Please design the front half of a toy rabbit's hooded head, 200,000 a year. Heights are from the floor, x from the centre, depth forward from the seam.

The rear half has the same rim: 95 mm wide at height 142, crown at 196. Its three 2.3 × 8 screws come forward at x ±39, height 133, and x 0, height 187; their tubes seat a post at depth 8. The body's oval neck is 44 wide and 19 deep, with a shoulder at 115.5 and a flange underside at 117.3. It must not let the head turn.

Two ears have six-sided pegs, 10.4 across corners, and 13 mm flanges 4.7 below their roots. The roots are at (−16.4, 194) leaning 22° outward and (13.1, 195) leaning 18° outward. Either ear may be pulled with 67 N. The separate face is 69 wide and 55 high from height 124.5; its back edge sits at depth 23, its screws at x ±23, height 142. A small gate stub stands at its top centre.

The head must trap neck and ears as it closes, so this half carries half of each opening. It is injection-moulded ABS with a 1.6 mm wall, and everything opens along one pull.

The floor fits the 1.8 mm space between the neck's shoulder and flange, and the oval hole stops the head turning. Half-hexagons with 0.1 mm play keep the ears from twisting. Flats behind them carry the ear flanges: a straight pull of 67 N over about 60 mm², shared with the rear half, is 1.1 MPa.

The face drops into a drafted recess with a 1.6 mm floor at depth 23. Two clearance holes pass its screws, a notch clears its gate stub, and a 41 mm round window opens the floor. The visible edge has a 0.3 mm radius. Three 4.6 mm bosses end at depth 8 to take the rear half's screws. Their roots are still drawn sharp, and ABS cracks from such corners under load; they must get the 0.4 mm radius that the recess has where it meets the hood's wall.

CAD program (CadQuery, mm):

```python
"""Hood front. X runs across from the centre, Y up from the floor, Z forward from the seam; left (+X) is the rabbit's own."""

import math
import cadquery as cq

WALL = 1.6
PLAY = 0.1
DRAFT, DEEP_DRAFT, CROWNING = 1, 0.6, 2
PILOT_D = 1.85
CLEAR_D = 2.5
BOSS_D = 4.6
LEAD_IN = 0.3
SHUT_OFF = 5
CORNER_R, ROOT_R = WALL / 2, WALL / 4  # inside corners: in the face's recess, and where that recess meets the hood's wall
# height, half width, depth, fullness
HOOD = ((115.6, 26, 23.5, 2.1), (118, 33, 30, 2.1), (123, 40.8, 37, 2.1), (131.5, 46, 41.5, 2.1), (142, 47.5, 42.5, 2.1),
        (154, 45.6, 41, 2.1), (167, 40.2, 36.5, 2.1), (180, 31, 28.5, 2), (189.5, 20, 18.5, 2))
CROWN = (0, 196)
HOOD_SCREWS, HOOD_MEET = ((-39, 133), (39, 133), (0, 187)), 8
NECK = (22, 19, 2)
FACE_OUTLINE = ((0, 124.5), (13, 124.9), (25, 127), (32.3, 131.7), (34.6, 140), (33.3, 149.5), (29, 161), (21, 172), (11, 177.8), (0, 179.3))
FACE_SINK, FACE_RIM = 0.6, 1.3
FACE_EDGE_R = 0.3  # the hood's edge about the face is broken
FACE_GATE_NOTCH = (4.4, 3.1, 2.5)  # room for the vestige of the face's gate: width, depth, height over the seat
FACE_SEAT, FACE_WINDOW, FACE_SCREWS = 23, (153, 41), ((-23, 142), (23, 142))
EAR_ROOTS = (((-22.2, 191.7), (-10.6, 196.3)), ((7.7, 196.8), (18.5, 193.3)))
EAR_COLLAR = (13.6, 17, 4.7)
EAR_PEG_R = 5.2
EAR_FLANGE_D = 13


def lean(length, angle=DRAFT):
    return abs(length) * math.tan(math.radians(angle))


def running(steps):
    """The sum of the steps up to each point, from 0."""
    sums = [0.0]
    for step in steps:
        sums.append(sums[-1] + step)
    return sums


def passed(run, s):
    """How many values of a rising run lie at or before s."""
    return sum(r <= s for r in run)


def peg(at, z0, z1, d, draft):
    """A round along Z, d across at z0, that widens toward z1 by its draft."""
    length = abs(z1 - z0)
    return cq.Solid.makeCone(d / 2, d / 2 + lean(length, draft), length, cq.Vector(*at, z0), cq.Vector(0, 0, z1 - z0))


def pad(base, size, height, draft):
    """A rectangle of that size on the base workplane, that widens over its height by its draft."""
    grow = lean(height, draft)
    return base.rect(*size).workplane(offset=height).rect(size[0] + 2 * grow, size[1] + 2 * grow).loft(ruled=True)


def loop(outline, z, grow=0.0):
    """A closed curve through anticlockwise points, moved outward by grow."""
    points = [cq.Vector(x, y, 0) for x, y in outline]
    after, before = points[1:] + points[:1], points[-1:] + points[:-1]
    ways = [((p - a).normalized() + (b - p).normalized()).normalized() for a, p, b in zip(before, points, after)]
    run = running((b - p).Length for p, b in zip(points, after))
    moved = [p + cq.Vector(w.y * grow, -w.x * grow, z) for p, w in zip(points, ways)]
    return cq.Wire.assembleEdges([cq.Edge.makeSpline(moved, periodic=True, parameters=run)])


def prism(outline, z0, z1, grow=0.0, draft=0.0):
    """A curved outline at z0, that widens toward z1 by its draft."""
    wires = [loop(outline, z0, grow), loop(outline, z1, grow + lean(z1 - z0, draft))]
    return cq.Workplane(obj=cq.Solid.makeLoft(wires, True))


def mirrored(half):
    """The whole outline from its right half, given from bottom to top."""
    return (*half, *((-x, y) for x, y in half[-2:0:-1]))


def arch(fullness):
    """13 evenly spaced points (across, up) of a unit arch: 2 is an ellipse, 4 is nearly square."""
    fine = [(math.copysign(abs(math.cos(t)) ** (2 / fullness), math.cos(t)), abs(math.sin(t)) ** (2 / fullness)) for t in (k * math.pi / 600 for k in range(601))]
    run = running(math.dist(a, b) for a, b in zip(fine, fine[1:]))
    points = [(1, 0)]
    for k in range(1, 12):
        s = run[-1] * k / 12
        i = passed(run, s) - 1
        share = (s - run[i]) / (run[i + 1] - run[i])
        points.append(tuple(a + (b - a) * share for a, b in zip(fine[i], fine[i + 1])))
    return [*points, (-1, 0)]


def arch_wire(left, right, top, fullness):
    """A drafted arch from left over top to right, closed along the parting plane."""
    middle, half = (left + right) * 0.5, (left - right) * 0.5
    rise, unit = top - middle, arch(round(fullness, 3))
    slope = min(lean(rise.Length, 1.5) / half.Length, 0.2)
    points = [middle + half * (a * (1 - slope * b)) + rise * b for a, b in unit]
    ways = [(rise * way - half * slope) * unit[1][1] for way in (1, -1)]
    curve = cq.Edge.makeSpline(points, tangents=ways, parameters=list(range(13)), scale=False)
    return cq.Wire.assembleEdges([curve, cq.Edge.makeLine(right, left)])


def hood(wall=0.0, floor=0.0):
    """The front half of the hood's body, wall inside its surface; an inner one reaches just past the parting plane.
    floor moves the lowest face inward."""
    normal, full = cq.Vector(0, 0, 1), [row[3] for row in HOOD]
    left = [cq.Vector(-row[1], row[0], 0) for row in HOOD]
    right = [cq.Vector(row[1], row[0], 0) for row in HOOD]
    top = [cq.Vector(0, row[0], row[2]) for row in HOOD]
    back = [cq.Vector(0, row[0], -row[2]) for row in HOOD]
    tip = [cq.Vector(*CROWN, 0)]
    rails = [left + tip + right[::-1], right + tip + left[::-1], top + tip + back[::-1]]
    run = running(sum((rail[k + 1] - rail[k]).Length for rail in rails) / 3 for k in range(len(rails[0]) - 1))
    curves = [cq.Edge.makeSpline(rail, parameters=run) for rail in rails]
    length, count, sections = run[len(HOOD)] - 0.6, 16, []
    for k in range(count + 1):
        s = length * k / count
        points = [curve.positionAt(s, mode="parameter") for curve in curves]
        ways = [curve.tangentAt(s, mode="parameter") for curve in curves]
        across = (points[0] - points[1]).normalized()
        inward = [ways[0].cross(normal), normal.cross(ways[1]), across.cross(ways[2]).normalized()]
        moved = [p + n * wall for p, n in zip(points, inward)]
        if k == 0:
            moved = [m + w * ((floor - (m - p).y) / w.y) for p, m, w in zip(points, moved, ways)]
            moved[2] = moved[2] + ways[2] * (lean(moved[2].z, DEEP_DRAFT) / ways[2].y)
        if wall > 0:
            moved[:2] = [m - normal * 0.3 for m in moved[:2]]
        i = min(passed(run, s), len(full) - 1)
        share = min((s - run[i - 1]) / (run[i] - run[i - 1]), 1)
        sections.append(arch_wire(*moved, full[i - 1] + (full[i] - full[i - 1]) * share))
    return cq.Workplane(obj=cq.Solid.makeLoft(sections))


def hoop(size, y0, y1, grow=0.0, past=0.0):
    """Half of an upright oval collar; as a cutter it reaches past the parting plane."""
    half, depth = size[0] + grow, size[1] + grow
    ends = ((y0, y0 + lean(depth, DEEP_DRAFT)), (y1, y1 - lean(depth, DEEP_DRAFT)))
    wires = [arch_wire(cq.Vector(-half, y, -past), cq.Vector(half, y, -past), cq.Vector(0, top, depth), size[2]) for y, top in ends]
    return cq.Workplane(obj=cq.Solid.makeLoft(wires, True))


def boss(at, tip, length=30):
    """A screw boss that stands from its wall, and ends at tip."""
    return (
        cq.Workplane(obj=peg(at, tip, tip + length, BOSS_D, DEEP_DRAFT))
        .cut(cq.Workplane(obj=peg(at, tip - 0.1, tip + length + 1, PILOT_D, -DEEP_DRAFT)))
        .cut(cq.Workplane(obj=peg(at, tip + LEAD_IN, tip - LEAD_IN, PILOT_D, 45)))
    )


def ear_root(ear):
    """Y runs up the ear's peg, X and Y lie in the seam."""
    left, right = (cq.Vector(*p, 0) for p in ear)
    return cq.Plane(origin=(left + right) * 0.5, xDir=right - left, normal=cq.Vector(0, 0, 1))


def ear_collar(ear):
    """The front half of a round collar; both its faces are slightly crowned."""
    top, foot, height = EAR_COLLAR
    return (
        cq.Workplane(ear_root(ear))
        .polyline([(0, -height), (foot / 2, -height + lean(foot / 2, CROWNING)), (top / 2, -lean(top / 2, CROWNING)), (0, 0)])
        .close()
        .revolve(180, (0, 0), (0, -1))
    )


def ear_seat(ear):
    """The flat inside the hood on which the ear's flange bears."""
    height = EAR_COLLAR[2]
    return pad(cq.Workplane(ear_root(ear)).center(0, -height / 2), (EAR_FLANGE_D + 1, height), 25, DEEP_DRAFT)


def ear_socket(ear):
    """A hexagon along the ear's peg with a corner in the seam."""
    root = ear_root(ear)
    plane = cq.Plane(origin=root.origin, xDir=root.xDir, normal=root.yDir)
    return cq.Workplane(plane).workplane(offset=-7).polygon(6, 2 * (EAR_PEG_R + PLAY)).extrude(9)


def face_prism(z0, grow, draft):
    return prism(mirrored(FACE_OUTLINE), z0, 50, grow, draft)


def face_gate_notch():
    *size, height = FACE_GATE_NOTCH
    base = cq.Workplane("XY", origin=(0, FACE_OUTLINE[-1][1] + 0.5, FACE_SEAT - WALL - 0.4))
    return pad(base, size, height + WALL + 0.4, -SHUT_OFF)


hood_middle = hood(WALL / 2, WALL / 2)  # ribs and bosses end within the wall

# the shell with its ear collars, ear seats and openings
front = hood()
for ear in EAR_ROOTS:
    front = front.union(ear_collar(ear))
front = front.cut(hood(WALL, WALL))
for ear in EAR_ROOTS:
    front = front.union(ear_seat(ear).intersect(hood_middle))
front = front.cut(hoop(NECK, HOOD[0][0] - 2, HOOD[0][0] + 3, PLAY, past=0.3))
for ear in EAR_ROOTS:
    front = front.cut(ear_socket(ear))

# the tub behind the face, and the screw bosses
tub = face_prism(FACE_SEAT - WALL, WALL, DRAFT).faces("<Z").edges().fillet(CORNER_R + WALL)
front = front.union(tub.intersect(hood_middle))
for at in HOOD_SCREWS:
    front = front.union(boss(at, HOOD_MEET).intersect(hood_middle))
root = max(front.edges().vals(), key=lambda edge: edge.Length()).positionAt(0.5)

# the face's recess
front = front.cut(face_prism(FACE_SEAT, 0, DRAFT).faces("<Z").edges().fillet(CORNER_R))
front = front.cut(face_prism(FACE_SEAT, FACE_RIM, 0).cut(hood(FACE_SINK - 0.15, 1)))  # the stepped edge round the face
front = front.cut(
    cq.Workplane("XY", origin=(0, 0, FACE_SEAT))
    .pushPoints([(0, FACE_WINDOW[0])])
    .circle(FACE_WINDOW[1] / 2)
    .pushPoints(FACE_SCREWS)
    .circle(CLEAR_D / 2)
    .extrude(-WALL)
)

# the tub's root on the hood's wall, then the edge about the face
root_point = cq.Vertex.makeVertex(*root.toTuple())
root_edge = min(front.edges().vals(), key=lambda edge: edge.distance(root_point))
front = front.newObject([root_edge]).fillet(ROOT_R)
face_edge = max((edge for edge in front.edges().vals() if edge.IsClosed() and edge.Length() > 100), key=lambda edge: edge.positionAt(0.5).z)
front = front.newObject([face_edge]).fillet(FACE_EDGE_R)
front = front.cut(face_gate_notch())

result = front
```
